In the rotator of a crane grab, two needle thrust bearings hold a shaft endwise, and a ring behind each sets its position. The ring lies between the floor of a 78.1 mm housing pocket and the bearing's fixed washer, 57 mm bore by 78 mm outside, with a nominal 2 mm between them. A 55 mm shaft turns through it, and one of the floors only begins at 61 mm diameter. The rotor must end up with 0.02 mm at each face, closer than the housing's own depths can be held. Up to 32 kN presses on the ring, in oil or grease. The year's need is 240.

Machining the housing to hundredths in depth would be slow, so this ring takes up the error. The gap is measured at assembly and both faces are ground to suit, with 2 mm as the nominal thickness.

It is parted off 42CrMo4 hollow bar, which leaves little to turn. The 60 mm bore clears the shaft by 2.5 mm all round and stops about where the narrower floor begins. The outside, at 77 mm, drops into the pocket by hand and comes out again for grinding.

On the narrower floor the ring bears on 1,734 mm², so 32 kN gives about 18 MPa, and the steel needs no hardening. There are no holes or marks to disturb the ground faces.

CAD program (OpenSCAD, mm):

```openscad
// Bearing shim.

$fn = 192;

shim_bore = 60;  // ground to measure: the upper centres the rotor, the lower takes up the end play
shim_d = 77;
shim_t = 2;

eps = 0.01;

difference() {
    cylinder(d = shim_d, h = shim_t);
    translate([0, 0, -eps])
        cylinder(d = shim_bore, h = shim_t + 2 * eps);
}
```
